Please design the coloured side panel of a table-top robot buggy. It fills the 3 mm between the floor's edge and a white cover plate, and must show in a second colour through the cover's cut-outs.

From the wheel axis, with y rearward and z up:
- The cover has a front arch of 38 mm radius that runs down into a straight front edge, a top falling 8 degrees to the rear and a rear edge 38.5 mm from the axis, with a 10 mm radius between top and rear edge. The front and the rear edge lean back 12 degrees. Between its skids the cover is notched up to z = -27.4, and its lowest cut-out ends at z = -27.3. It slides on the table at z = -31.8; this panel must not touch the table.
- A servo case, 23.2 x 12.5 mm, stands upright through the panel with its middle at z = -5.5. It is held elsewhere and must not be touched.
- Floor tabs, 8 x 3 mm, pass at y = ±15, and M3 screws at y = -30.7 and 30, all at z = -18.7.
- Two props meet the inner face at y = 6 and 29, z = 13 to 16.

A hand squeezes inward with 30 N at y = 15, z = 35.5. Two per buggy, 8,000 a year.

The gap sets the thickness, and the colour has to go right through, because the cut edges show. Green 3 mm acrylic, laser-cut, does both without paint.

I follow the cover's arch exactly, so no edge stands out past it, and stop the lower edge at z = -27.4. That is 4.4 mm above the cover's sliding edge.

The servo window is 13.5 x 24.2 mm, which leaves 0.5 mm all round, so this plate can't push the servo off its own mount. Tab slots are 8.25 x 3.35 mm with relieved corners, and the screw holes are 3.4 mm.

The squeeze acts 19.5 mm above the props: 30 x 19.5 = 585 N mm. If this plate took all of it on only 30 mm of its width, the stress would be 13 MPa, which acrylic carries.

The part in CadQuery (millimetres):

```python
"""Green plate, drawn flat from the wheel axis: x is the brief's y, to the rear, and y is its z, up. The outer plate is the brief's cover."""

import math
import cadquery as cq

SHEET = 3
PLAY = 0.25  # of a tab along its slot
SHEET_PLAY = 0.35  # across a slot: extruded sheet is up to 8 % thick, and the cut strays by 0.1
RELIEF_D = 0.8  # in the corners of slots, against cracks
M3_HOLE = 3.4
ARCH_R = 38
EDGE_LEAN = 12  # of the front and the rear edge
TOP_SLOPE = 8
TAIL = 38.5  # from the axle to the rear edge
TAIL_R, SKID_R = 10, 4
GREEN_DEPTH = 27.4
FLOOR_TOP = -17.2
TIE_Y = (-30.7, 30)  # side screws
TIE_Z = FLOOR_TOP - SHEET / 2
SIDE_TAB_Y, SIDE_TAB = (-15, 15), 8  # the floor's tabs through the green and the outer plate
SERVO_L = 23.2
SERVO_W = 12.5
SERVO_AXIS = 6.1
SERVO_MID = SERVO_AXIS - SERVO_L / 2
SERVO_ROOM = 1


def polar(r, angle):
    return r * math.cos(math.radians(angle)), r * math.sin(math.radians(angle))


def meet(a, b):
    """Where two straight edges cross; each is (direction of its normal, distance from the axle)."""
    (ax, ay), (bx, by) = polar(1, a[0]), polar(1, b[0])
    det = ax * by - ay * bx
    return (a[1] * by - b[1] * ay) / det, (ax * b[1] - bx * a[1]) / det


def level(z):
    return 270, -z


FRONT_EDGE, TOP_EDGE, REAR_EDGE = (180 - EDGE_LEAN, ARCH_R), (90 - TOP_SLOPE, ARCH_R), (-EDGE_LEAN, TAIL)


def outline(*corners):
    """A polygonal plate from (point, corner radius) pairs."""
    shape = cq.Workplane("XY").polyline([point for point, _ in corners]).close().extrude(SHEET)
    for point, radius in corners:
        if radius:
            shape = shape.edges(cq.selectors.NearestToPointSelector((*point, SHEET / 2))).fillet(radius)
    return shape


def tab_slot(length, width=SHEET):
    """The slot for a tab of that size, with play and relieved corners."""
    return (
        cq.Workplane("XY")
        .rect(length + PLAY, width + SHEET_PLAY)
        .extrude(SHEET)
        .rarray(length + PLAY - RELIEF_D / 2, width + SHEET_PLAY - RELIEF_D / 2, 2, 2)
        .circle(RELIEF_D / 2)
        .extrude(SHEET)
    )


def arch(depth):
    """The corners that the outer and the green plate share, from the rear foot over the top to the front foot."""
    foot = level(-depth)
    return [(meet(foot, REAR_EDGE), SKID_R), (meet(REAR_EDGE, TOP_EDGE), TAIL_R), (meet(TOP_EDGE, FRONT_EDGE), ARCH_R), (meet(FRONT_EDGE, foot), SKID_R)]


# window for the 23.2 x 12.5 servo case
window = (
    cq.Workplane("XY")
    .center(0, SERVO_MID)
    .rect(SERVO_W + SERVO_ROOM, SERVO_L + SERVO_ROOM)
    .extrude(SHEET)
    .edges("|Z")
    .fillet(1)
)

plate = (
    outline(*arch(GREEN_DEPTH))
    .cut(window)
    .pushPoints([(y, TIE_Z) for y in TIE_Y])
    .circle(M3_HOLE / 2)
    .cutThruAll()
)
for y in SIDE_TAB_Y:
    plate = plate.cut(tab_slot(SIDE_TAB).translate((y, TIE_Z, 0)))

result = plate
```
